Please design the rear axle that carries one track idler on each side of a small robot. All distances are from the robot's middle plane, the same on both sides.

- 0 to 23 mm: a cross member with a 5.2 mm bore.
- 23 to 28.7 mm: a frame with a 4.0 mm reamed seat.
- 28.7 to 41.3 mm: the idler, 12 mm long, 4.0 mm bore, turning on the axle.
- 41.3 to 44 mm: a socket 4.1 mm wide in the outer guide plate. The plate goes on to 47 mm with a 2.2 mm clearance hole, and the axle must hold it on.

An idler can be loaded with up to 200 N, twice the track's pull. The frames must not slide inward along the axle. We need 50 a year.

With 200 N spread over a 12.6 mm gap between frame and plate, the journal sees about 200 × 12.6 / 8 = 315 N mm. On a 3.9 mm round that is 54 MPa, so aluminium 7075-T6 does it at a third of steel's weight.

It is turned from drawn bar. The middle stays 5 mm thick over 46 mm, and the shoulders at its ends stop the frames. Each end is turned down to 3.9 mm, which gives the idler 0.1 mm of running play, and the whole axle is 88 mm long.

Each end has an M2 thread, 6 mm deep, for a screw through the guide plate. The drilling stops 8 mm in, at 36 mm from the middle plane, so the journal is solid at the idler's centre, where it bends most. Small chamfers help the ends into their seats.

The part in build123d (millimetres):

```python
"""Axle. At the tail; its shoulders lie between the frames."""

from build123d import *

frame_y0 = 23
shaft_chamfer = 0.3
shaft_thread = (2, 0.4, 6, 8)  # M2: diameter, pitch, tapped and drilled depth
axle_d = 5
journal_d = 3.9
axle_half = 44
HIGH = (Align.CENTER, Align.CENTER, Align.MAX)
DOWN = Rot(180, 0, 0)
body_d = axle_d
shoulder = frame_y0
cross_holes = ()

d, pitch, tapped_depth, drilled_depth = shaft_thread
with BuildPart() as axle:
    Cylinder(journal_d / 2, 2 * axle_half)
    chamfer(axle.edges().filter_by(GeomType.CIRCLE), shaft_chamfer)
    Cylinder(body_d / 2, 2 * shoulder)
    with Locations(Pos(0, 0, axle_half), DOWN * Pos(0, 0, axle_half)):
        Cylinder(d / 2, tapped_depth, align=HIGH, mode=Mode.SUBTRACT)
        Cylinder((d - pitch) / 2, drilled_depth, align=HIGH, mode=Mode.SUBTRACT)
    for z in cross_holes:
        with Locations((0, 0, z)):
            Cylinder(d / 2, 2 * body_d, rotation=(0, 90, 0), mode=Mode.SUBTRACT)

result = axle.part
```
